A table-top puppet set needs a box that holds at least 4 litres of electronics and leads between lessons, and stands on the table as the base of the stage during them. Its lid, with less than 0.5 kg in all, rests on the box's top edge: the lid's skirt hangs round that edge with 196 x 286 mm clear inside it (corner radius 26), and an inner wall hangs into the opening, 181 x 271 mm at 13 mm below the edge (corner radius 18) and widening upward by 4 degrees a side. Use is indoors, the whole set must stay under 1 kg, and 20 boxes a year can't pay for a costly mould.

Light, cheap to tool and 20 a year points to vacuum forming. I use 3 mm polypropylene sheet, which draws out to a wall of about 1.2 mm over a raised tool.

The base is 154 x 244 mm. The sides lean out 5.5 degrees, which frees the tool and still gives about 4.9 litres. At 120 mm up, a small ledge steps out to a collar that leans 4 degrees, parallel to the lid's inner wall and 0.9 mm clear of it on each side. The collar ends in a 3 mm flange, 193 x 283 mm outside and 137.8 mm above the table. It carries the lid, and leaves 1.7 mm to the skirt.

A 1.2 mm flange wants support, and a drawn sheet can't have solid ribs. The 16 gussets under it are therefore hollow half-rounds that run out into the collar. The base edge is rounded to 8 mm so that the sheet doesn't thin sharply there.

CAD program (FreeCAD, mm):

```python
"""Storage box."""

import math
import FreeCAD as App
import Part
from FreeCAD import Vector

BOX_WALL = 1.2
DRAFT = 4
BOX_FOOT, BOX_R, FOOT_R, BOX_TAPER, BOX_LEDGE_Z = (154, 244), 12, 8, 5.5, 120
BOX_COLLAR, COLLAR_R, BOX_H = (187, 277), 21, 137.8  # the collar stands in the lid's rim
FLANGE = 3
GUSSET_R, GUSSET_L, GUSSET_LEAN = 3.4, 15.5, 14  # hollow and half round, since a drawn sheet has no solid ribs
SIDE_GUSSETS, END_GUSSETS = (-92, -30, 30, 92), (-66, -42, 42, 66)
EDGE_R, ROOT_R = 1.5, 1  # on the tools' edges, and on the free side of their hollows


def rounded_rectangle(length, width, radius, z):
    """A centred rectangle with round corners, as a wire at height z."""
    x, y = length / 2, width / 2
    cx, cy = x - radius, y - radius
    up = Vector(0, 0, 1)
    return Part.Wire([
        Part.makeLine(Vector(-cx, -y, z), Vector(cx, -y, z)),
        Part.makeCircle(radius, Vector(cx, -cy, z), up, 270, 360),
        Part.makeLine(Vector(x, -cy, z), Vector(x, cy, z)),
        Part.makeCircle(radius, Vector(cx, cy, z), up, 0, 90),
        Part.makeLine(Vector(cx, y, z), Vector(-cx, y, z)),
        Part.makeCircle(radius, Vector(-cx, cy, z), up, 90, 180),
        Part.makeLine(Vector(-x, cy, z), Vector(-x, -cy, z)),
        Part.makeCircle(radius, Vector(-cx, -cy, z), up, 180, 270),
    ])


def flared_block(length, width, radius, z, height, taper):
    """A block on a rounded rectangle, whose walls lean outward by the taper."""
    grow = height * math.tan(math.radians(taper))
    return Part.makeLoft([
        rounded_rectangle(length, width, radius, z),
        rounded_rectangle(length + 2 * grow, width + 2 * grow, radius + grow, z + height),
    ], True, True)


def wires_at(shape, z):
    """The wires of the level face at height z, the inner one first."""
    face = [f for f in shape.Faces if abs(f.CenterOfMass.z - z) < 1e-4][0]
    return sorted(face.Wires, key=lambda w: w.Length)


def box_form(inset, brim):
    """The box as a solid under a flat brim: its outside, or one wall further in, its inside."""
    lean = 2 * (BOX_H - BOX_LEDGE_Z) * math.tan(math.radians(DRAFT)) + 2 * inset
    ledge_z = BOX_LEDGE_Z + inset
    brim_z = BOX_H - BOX_WALL + inset

    foot = flared_block(BOX_FOOT[0] - 2 * inset, BOX_FOOT[1] - 2 * inset, BOX_R - inset,
                        inset, BOX_LEDGE_Z, BOX_TAPER)
    foot = foot.makeFillet(FOOT_R - inset, [e for e in foot.Edges if abs(e.CenterOfMass.z - inset) < 1e-4])
    collar_block = flared_block(BOX_COLLAR[0] - lean, BOX_COLLAR[1] - lean, COLLAR_R - lean / 2,
                                ledge_z, brim_z - ledge_z, DRAFT)
    brim_block = Part.Face(rounded_rectangle(BOX_COLLAR[0] + 2 * brim, BOX_COLLAR[1] + 2 * brim,
                                             COLLAR_R + brim, brim_z)).extrude(Vector(0, 0, 10))
    form = foot.multiFuse([collar_block, brim_block]).Solids[0]

    form = form.makeFillet(ROOT_R + inset, wires_at(form, ledge_z)[0].Edges + wires_at(form, brim_z)[0].Edges)
    form = form.makeFillet(EDGE_R + BOX_WALL - inset, wires_at(form, ledge_z)[-1].Edges)

    # the gussets lean in from under the flange, and run out into the collar
    gussets = []
    for turn, collar, places in ((0, BOX_COLLAR[0], SIDE_GUSSETS), (90, BOX_COLLAR[1], END_GUSSETS)):
        for angle in (turn, turn + 180):
            side = App.Placement(Vector(0, 0, 0), App.Rotation(Vector(0, 0, 1), angle))
            for along in places:
                gusset = Part.makeCylinder(GUSSET_R - inset, GUSSET_L, Vector(0, 0, -GUSSET_L))
                gusset.Placement = side * App.Placement(
                    Vector(BOX_WALL - collar / 2, along, BOX_H + 1),
                    App.Rotation(Vector(0, 1, 0), -GUSSET_LEAN))
                gussets.append(gusset)
    return form.multiFuse(gussets).Solids[0]


result = box_form(0, FLANGE).cut(box_form(BOX_WALL, 2 * FLANGE))
Part.show(result)
```
